An oil bath drains through an elbow in its 1.5 mm floor. From there a pipe, 26.9 mm across, runs level to the rear under a frame beam and ends in a valve. People will lean on that valve and tug its hose, and the elbow's seam must not feel it. Datum: the floor's underside and the beam's front face. The pipe's centre is 56 mm down. The elbow enters the floor 151 mm in front of the beam, and the valve ends 106 mm behind the beam's face. A 100 N push at the valve becomes about 180 N at the beam. The bath is pushed back toward the beam when it is fitted, so stay in front of it. Cross members leave 176 mm free to each side of the pipe. Floor and pipe are stainless. One per tank, 300 a year.

The support belongs as close to the valve as the beam allows, so I put a gusset across the pipe, 4 mm in front of the beam.

It is 4 mm 304 plate, laser cut and tumbled, since hands reach under here. The top edge is 160 mm long and is welded to the floor. That length spreads a sideways push of 180 N x 56 mm = 10 Nm over the thin sheet. The ends are 10 mm high, and the sides slope in to 40 mm at the pipe.

The plate stops at the pipe's centre line, so it drops over the pipe as an open cradle, 27.3 mm wide, and is welded there.

A 100 N pull along the pipe bends the plate at the floor: 5.6 Nm on 427 mm³ is 13 MPa.

The part in CadQuery (millimetres):

```python
"""Drain brace. A gusset under the floor, next to the rear wall; it keeps the loads on the drain valve off the elbow's seam.

The floor's underside is z = 140; y = 0 is the plate's rear face, 4 in front of the beam; the pipe's centre is x = 0.
"""

import cadquery as cq

SHEET = 1.5
DECK = 140  # the floor's underside
FLOOR = DECK + SHEET
BRACE_T, BRACE_PAST = 4, 20
DRAIN_D = 26.9
ELBOW_R = 57.5
DRAIN_Z = FLOOR - ELBOW_R
DRAIN_BRACE = (160, 10)
PLAY = 0.2  # round a pipe in its hole
FRONT = "XZ"  # sketches seen from the front; the normal points to -y

half, end = DRAIN_BRACE[0] / 2, DECK - DRAIN_BRACE[1]
brace = (
    cq.Workplane(FRONT)
    .polyline([(half, DECK), (-half, DECK), (-half, end), (-BRACE_PAST, DRAIN_Z), (BRACE_PAST, DRAIN_Z), (half, end)])
    .close()
    .extrude(BRACE_T)
)
drain = cq.Workplane(FRONT).center(0, DRAIN_Z).circle(DRAIN_D / 2 + PLAY).extrude(BRACE_T)

result = brace.cut(drain)
```
